- Base of a workholding fixture on a moving table. Customers swap fixtures, so the whole fixture must lift off from above and return to within 0.1.
- Datum: the fixture's centre on the table's top face.
- Table: M5 threads at (±48, ±60); two 5 mm dowels at (0, ±60) stand 10 high.
- On top stand two upright walls, 14 × 104 in plan, centred at x ±46, with M4 threads in their lower ends at y ±44.
- Room: a clamp cylinder begins at x 63, and its flange, 114 above the table, at x 59.5; the table ends at x −71 and y ±70.
- Load: 330 N down through the walls. When the table starts or stops, 50 N acts along y, 160 above the table.
- It should be light, as it travels with the table.
- 240 a year, indoors.

The swap decides where the screws go. The walls are held from below, with M4 heads sunk in the underside, so fixture and foot stay one unit. Four M5 screws hold that unit from above. They sit at y ±60, and their 9.5 counterbores clear the walls' ends by 3, so a key reaches them with everything mounted.

I mill it from 12 mm phenolic laminate, 124 × 136, which is light and needs no coating. It ends 1 short of the cylinder; once off its dowels, the fixture is moved 3 inboard to lift past the flange. Starting and stopping tips it with 50 × 160 = 8,000 N mm. Over the 128 from the far screws to the opposite edge that is about 31 N a screw, and 6.5 of laminate lies under each head.

The dowel holes are 5.1: the foot drops on by hand, and can shift only 0.05 either way.

The model, in OpenSCAD:

```openscad
// Fixture foot.

$fn = 96;

CLEAR_M4 = 4.5;
CLEAR_M5 = 5.5;
SINK_M4 = [8, 4.5];    // diameter, depth
SINK_M5 = [9.5, 5.5];
DOWEL_D = 5;
FOOT_W = 124;
FOOT_L = 136;
FOOT_T = 12;
WALL_X = 46;
WALL_SCREW_Y = 44;
FOOT_SCREWS = grid(both(48), both(60));
FOOT_DOWELS = grid([0], both(60));
WALL_SCREWS = grid(both(WALL_X), both(WALL_SCREW_Y));
eps = 0.01;

function grid(us, vs) = [for (u = us, v = vs) [u, v]];

function both(size, middle = 0) = [middle - size, middle + size];

// Hole from z = 0 down, open at both ends.
module bore(d, depth) {
    translate([0, 0, -depth - eps])
        cylinder(d = d, h = depth + 2 * eps);
}

module counterbore(clear, sink, through) {
    bore(clear, through);
    translate([0, 0, -sink[1]])
        cylinder(d = sink[0], h = sink[1] + eps);
}

module rounded(width, height, radius) {
    offset(r = radius)
        square([width - 2 * radius, height - 2 * radius], center = true);
}

difference() {
    linear_extrude(FOOT_T)
        rounded(FOOT_W, FOOT_L, 2);

    for (p = FOOT_SCREWS)
        translate([p[0], p[1], FOOT_T])
            counterbore(CLEAR_M5, SINK_M5, FOOT_T);

    for (p = FOOT_DOWELS)
        translate([p[0], p[1], FOOT_T])
            bore(DOWEL_D + 0.1, FOOT_T);

    for (p = WALL_SCREWS)
        translate([p[0], p[1], 0])
            rotate([180, 0, 0])
                counterbore(CLEAR_M4, SINK_M4, FOOT_T);
}
```
